This part closes the open side of a suction fan's impeller, so that air can't spill over the blades. Datum: the fan's axis, and the plane z = 0 where the blades meet this part; the inlet side is negative.

- Nine blades of PA6-GF30, 1.07 mm wide at z = 0, reach 0.5 mm past it. Each follows an arc through radius 13.4 at 0°, 21 at −29° and 29.9 at −52°, with round ends.
- The impeller's back has a radius of 31.6 mm.
- The fixed casing has a floor at z = −2.5, with an inlet bore of 25.6 mm that runs on for over 2 mm.
- Speed is 23,000 rpm, and the fan makes about 3 kPa.
- Air leaking back from rim to inlet must be kept low.
- Joined for good to the blades, and centred by them.
- Damp air; 30,000 a year.

At 23,000 rpm the rim runs at 76 m/s, and the hoop stress at the eye is about 0.84 × 1,360 × 76² = 6.6 MPa. Glass-filled nylon carries that easily, and being the blades' own material it can be welded to them. It is injection moulded.

The plate is 1.4 mm thick and as wide as the impeller's back, which leaves 1.1 mm to the casing's floor. Nine grooves, 1.1 mm wide and 0.55 deep, take the blade tips; they centre the part and become the seams of an ultrasonic weld. On flat floors the tips would find no ridge to melt first, and such a weld would be weak and uneven. So each floor has a pointed ridge along its middle, 0.35 mm wide and 0.3 high. The tips first stand on the ridges, 0.55 − 0.3 = 0.25 mm deep in the grooves, and the weld sinks them to their full 0.5 mm. That leaves 0.05 mm under them: 0.05 × 1.1 = 0.055 mm² of section, which takes the ridge's 0.35 × 0.3 / 2 = 0.053 mm² of melt.

Against leakage a collar round the eye reaches 1.9 mm into the inlet bore, with 0.5 to 0.7 mm of running gap. The eye is 22 mm across at its narrowest, and its edge is bevelled where the air turns into the blades.

The part in CadQuery (millimetres):

```python
"""Impeller shroud. Its nine grooves take the blades' tips, centre it, and are the seams of the ultrasonic weld."""

from math import cos, radians, sin
import cadquery as cq

IMPELLER_R = 31.6
BLADES = 9
EYE_R = 11
SHROUD_T = 1.4
BLADE_SINK = 0.5
GROOVE_DEPTH = BLADE_SINK + 0.05  # leaves room under the blades for the melted ridges
RIDGE_W, RIDGE_H = 0.35, 0.3


def polar(r, angle):
    return r * cos(radians(angle)), r * sin(radians(angle))


def blade_line(z=0):
    return (
        cq.Workplane("XY", origin=(0, 0, z))
        .moveTo(*polar(EYE_R + 2.4, 0))
        .threePointArc(polar(21, -29), polar(IMPELLER_R - 1.7, -52))
    )


def weld_ridge():
    """The pointed ridge on a groove's floor, drawn as moulded: the weld melts it. The lower half of its section is sunk in the plate."""
    line = blade_line(-GROOVE_DEPTH)
    start = line.val()
    across = cq.Plane(origin=start.startPoint(), xDir=(0, 0, 1), normal=start.tangentAt(0))
    return (
        cq.Workplane(across)
        .polyline([(-RIDGE_H, -RIDGE_W), (RIDGE_H, 0), (-RIDGE_H, RIDGE_W)])
        .close()
        .sweep(line)
    )


shroud = (
    cq.Workplane("XZ")
    .polyline([
        (EYE_R + 0.1, -4.4),
        (EYE_R + 1.2, -4.4),
        (EYE_R + 1.3, -SHROUD_T),
        (IMPELLER_R, -SHROUD_T),
        (IMPELLER_R, 0),
        (EYE_R + 0.5, 0),
        (EYE_R, -0.7),
    ])
    .close()
    .revolve(360, (0, 0, 0), (0, 1, 0))
    .edges("%CIRCLE")
    .edges(cq.selectors.RadiusNthSelector(4))  # the corner between the eye's collar and the plate
    .fillet(0.6)
)

groove = blade_line().wire().offset2D(1.1 / 2).extrude(-GROOVE_DEPTH)
ridge = weld_ridge()
for i in range(BLADES):
    angle = i * 360 / BLADES
    shroud = shroud.cut(groove.rotate((0, 0, 0), (0, 0, 1), angle))
    shroud = shroud.union(ridge.rotate((0, 0, 0), (0, 0, 1), angle))

result = shroud
```
